A cast clamp head is bonded into the end of a hand rod. The rod is a pultruded glass-epoxy tube, 30 mm outside and 24 mm inside, which splits easily along its fibres. The joint needs reinforcing from outside.
- Datum: the tube's upper end, where the head's collar rests.
- The head's spigot fills the bore at full diameter down to 64 mm.
- A 4 mm spring pin crosses tube and spigot at 12 mm. Its holes are drilled after bonding and need a guide.
- The tube may be turned down outside, but nowhere below 26.5 mm.
- The finished joint is no thicker than the rod, 30 mm, and ends within 120 mm.
- It must never slide off, even if an adhesive ages.
- Rain; 15,000 a year.

A hoop round the tube stops it from splitting at the pin. Steel does this in a thin wall, so I take mild steel tube, 30 mm outside with a 1 mm wall, sawn to 100 mm and zinc-plated. Its 28 mm bore goes over a tube turned to 27.8 mm, with 0.1 mm of glue a side, and the outside stays flush with the rod.

Two 4 mm holes at 12 mm are drilled before plating. They guide the drill through tube and spigot later.

A bead, 6 mm wide and 0.5 mm deep, is rolled inward at 60 mm once the ferrule is in place. The tube has a matching groove there, turned beforehand to 26.8 mm at its floor, which stays above the 26.5 mm limit. Without it the bead would be forced 0.4 mm a side into the glass-epoxy and break its fibres. It locks the ferrule along the rod without relying on glue. It ends at 63 mm, where the spigot still backs the tube at full diameter, so rolling does not crush the wall. S235 is soft enough to take the bead.

The model, in build123d:

```python
"""Ferrule."""

from build123d import *

POLE_D = 30
FERRULE_L, CROSS_PIN_AT = 100, 12
FERRULE_WALL = 1
BEAD_AT, BEAD_W, BEAD_DEEP = 60, 6, 0.5
SPRING_PIN_D = 4


def cross_hole(z):
    """The ferrule's holes guide the drill through tube and spigot, once the three are bonded."""
    add(Solid.make_cylinder(SPRING_PIN_D / 2, 2 * POLE_D, Plane((0, -POLE_D, z), z_dir=(0, 1, 0))), mode=Mode.SUBTRACT)


def beaded(r, top):
    """A line at radius r down the ferrule's length, with the rolled bead."""
    z = top - BEAD_AT
    with BuildLine(mode=Mode.PRIVATE) as wall:
        bead = ThreePointArc((r, z + BEAD_W / 2), (r - BEAD_DEEP, z), (r, z - BEAD_W / 2))
        Line((r, top), bead @ 0)
        Line(bead @ 1, (r, top - FERRULE_L))
    return wall.line


outside, inside = POLE_D / 2, POLE_D / 2 - FERRULE_WALL
with BuildPart() as ferrule:
    with BuildSketch(Plane.XZ):
        with BuildLine():
            for r, z in ((outside, 0), (inside, -FERRULE_L)):
                add(beaded(r, 0))
                Line((inside, z), (outside, z))
        make_face()
    revolve(axis=Axis.Z)
    cross_hole(-CROSS_PIN_AT)

result = ferrule.part
```
